This part carries the two sideways slides of a wafer stage on its flat base, 100 mm wide, in a vacuum chamber baked at 80 °C. Counted up from the base and from the middle between the slides, whose axes lie 29 mm ahead and behind, the rollers run at 11.5 mm between rails 105 x 5.5 x 6 mm; the rails' backs stand 24 mm apart, true to 0.015 mm, and a cage's thin web passes beneath each slider, level with the rails' undersides. A motor, 5 mm high to its tip, works on a track at 14.3 mm, with an encoder seated level with it; the table's underside is at 15 mm, its 3 mm stop pin reaches down to 6.3 mm, 14 mm ahead, and must end the 75 mm travel, a cable rolls from 43 mm behind the middle, the load is 20 N up to 60 mm behind it, and 20 are needed a year. For carrying, an M3 screw comes up through the base, 33.5 mm to the right (+x) and 8 mm ahead, threads into this plate and pins the table; a clip on the plate holds the leads of motor and encoder.

The rails' alignment decides how the slides run, so all their seats are milled in one set-up, in 6061-T6.

The rollers' height puts the rail seats at 11.5 - 3 = 8.5 mm. Each rail lies against a shoulder 0.8 mm high, which brings it back to line after a bake. Between the rails the floor is 0.5 mm deeper, for the cage's web. The pad for motor and encoder is at 14.3 - 5 = 9.3 mm, level with the shoulders' tops.

With the load 60 mm behind the middle, the front slide is pulled up with 20 x (60 - 29) / 58 = 11 N. Seven M2 screws hold each rail, in blind threads 5 mm deep, and five more hold motor, encoder and clip in threads of the same kind; all these screws are vented, so that no air stays trapped below them.

A slot 78 x 4 mm gives the 3 mm pin its 75 mm; its floor stays 0.5 mm below the pin.

Four M3 screws hold the plate to the base. They sit where it is only 5 mm thick, two on a tongue in front and two beside the pad, with their heads sunk.

The part in build123d (millimetres):

```python
"""Base plate."""

from build123d import *

PITCH = {2: 0.4, 3: 0.5, 4: 0.7, 6: 1}
CLEAR = {2: 2.4, 3: 3.4, 4: 4.5, 6: 6.6}
HEAD_BORE = {2: 4.2, 3: 6.5, 4: 7.5, 6: 11}
M2_DEEP = 5
M3_HEAD = 3.2
RAIL_W = 5.5
RAIL_L = 105
HOLE_PITCH = 15
GAP = 1
RAIL_HOLE = 3.5
SLIDER_W = 11
TRAVEL = 75
SHOULDER_W = 1
SHOULDER_H = 0.8
GUIDE = (SLIDER_W + GAP) / 2
CHANNEL_W, CHANNEL_DEEP = 2 * GUIDE + GAP, 0.5
TROUGH_W = CHANNEL_W + 2 * RAIL_W
BED_W = TROUGH_W + 2 * SHOULDER_W
STOP_PIN, STOP_SLOT = 3, 4
MOTOR_SCREW = 6.5
ENCODER_SCREW = 4.5
BASE_W = 100
BASE_FRONT = -61
BASE_CHAMFER = 10
TRANSIT = (33.5, -8)  # M3 thread, right through, for the screw that pins the table for carrying
PLATE_T, PLATE_W, X_SLIDE, X_BED_T = 5, 106, 29, 3.5
PLATE_BACK, PLATE_TOP = X_SLIDE + BED_W / 2, PLATE_T + X_BED_T + SHOULDER_H
PLATE_SCREWS = [(s * x, y) for s in (-1, 1) for x, y in ((30, -49), (45, 9.5))]
PAD_X, X_MOTOR, X_ENCODER, X_STOP, X_STOP_DEEP = 41, -1.5, 9.5, -14, 3.5  # motor and encoder are so placed that their tracks miss the screws in the table
PAD_CLIP = (-36, -2.5)  # thread for the clip that holds the leads of motor and encoder
PLATE_OUTLINE = [(BASE_W / 2 - BASE_CHAMFER, BASE_FRONT, 0), (BASE_W / 2, BASE_FRONT + BASE_CHAMFER, 0),
                 (BASE_W / 2, -PLATE_BACK, 2.5), (PLATE_W / 2, -PLATE_BACK, 0), (PLATE_W / 2, PLATE_BACK, 0)]
BEDS_OUTLINE = [(RAIL_L / 2, -PLATE_BACK, 0), (RAIL_L / 2, BED_W - PLATE_BACK, 0), (PAD_X, BED_W - PLATE_BACK, 3.5),
                (PAD_X, PLATE_BACK - BED_W, 3.5), (RAIL_L / 2, PLATE_BACK - BED_W, 0), (RAIL_L / 2, PLATE_BACK, 0)]
DOWN = (Align.CENTER, Align.CENTER, Align.MAX)


def row(length):
    """Places of the holes along a rail."""
    return [HOLE_PITCH * (k + 0.5) - length / 2 for k in range(length // HOLE_PITCH)]


def both_halves(right, left=None):
    return right + [(-x, y, r) for x, y, r in reversed(left or right)]


RAIL_LINES = (-GUIDE - RAIL_HOLE, GUIDE + RAIL_HOLE)
X_RAIL_HOLES = [(x, y + d) for y in (-X_SLIDE, X_SLIDE) for d in RAIL_LINES for x in row(RAIL_L)]
X_UNIT_HOLES = [(s * d, y) for d, y in ((MOTOR_SCREW, X_MOTOR), (ENCODER_SCREW, X_ENCODER)) for s in (-1, 1)]


def rounded(corners):
    """Sketches a polygon from corners (x, y, radius)."""
    Polygon(*[c[:2] for c in corners], align=None)
    for x, y, r in corners:
        if r:
            fillet(vertices().sort_by_distance((x, y, 0))[0], r)


def level(z, points):
    return Locations(*[(x, y, z) for x, y in points])


def bore(d, depth):
    Cylinder(d / 2, depth, align=DOWN, mode=Mode.SUBTRACT)


def tapped(m, depth):
    """A blind thread, drilled three pitches deeper."""
    bore(m, depth)
    bore(m - PITCH[m], depth + 3 * PITCH[m])


def counterbored(m, head, depth):
    bore(HEAD_BORE[m], head)
    bore(CLEAR[m], depth)


def long_holes(z, depth, centres, length, width, angle=0):
    """Sinks them from z, downward; a negative depth goes up."""
    with BuildSketch(Plane.XY.offset(z)) as holes, Locations(*centres):
        SlotOverall(length, width, rotation=angle)
    extrude(holes.sketch, -depth, mode=Mode.SUBTRACT)


with BuildPart() as plate:
    with BuildSketch():
        rounded(both_halves(PLATE_OUTLINE))
    extrude(amount=PLATE_T)
    with BuildSketch(Plane.XY.offset(PLATE_T)):
        rounded(both_halves(BEDS_OUTLINE))
    extrude(amount=PLATE_TOP - PLATE_T)
    with level(PLATE_TOP, [(0, -X_SLIDE), (0, X_SLIDE)]):
        Box(PLATE_W, TROUGH_W, SHOULDER_H, align=DOWN, mode=Mode.SUBTRACT)
        Box(PLATE_W, CHANNEL_W, SHOULDER_H + CHANNEL_DEEP, align=DOWN, mode=Mode.SUBTRACT)
    long_holes(PLATE_TOP, X_STOP_DEEP, [(0, X_STOP)], TRAVEL + STOP_PIN, STOP_SLOT)
    with level(PLATE_T + X_BED_T, X_RAIL_HOLES):
        tapped(2, M2_DEEP)
    with level(PLATE_TOP, [*X_UNIT_HOLES, PAD_CLIP]):
        tapped(2, M2_DEEP)
    with level(PLATE_TOP, [TRANSIT]):
        bore(3, PLATE_TOP)
    with level(PLATE_T, PLATE_SCREWS):
        counterbored(3, M3_HEAD, PLATE_T)

result = plate.part
```
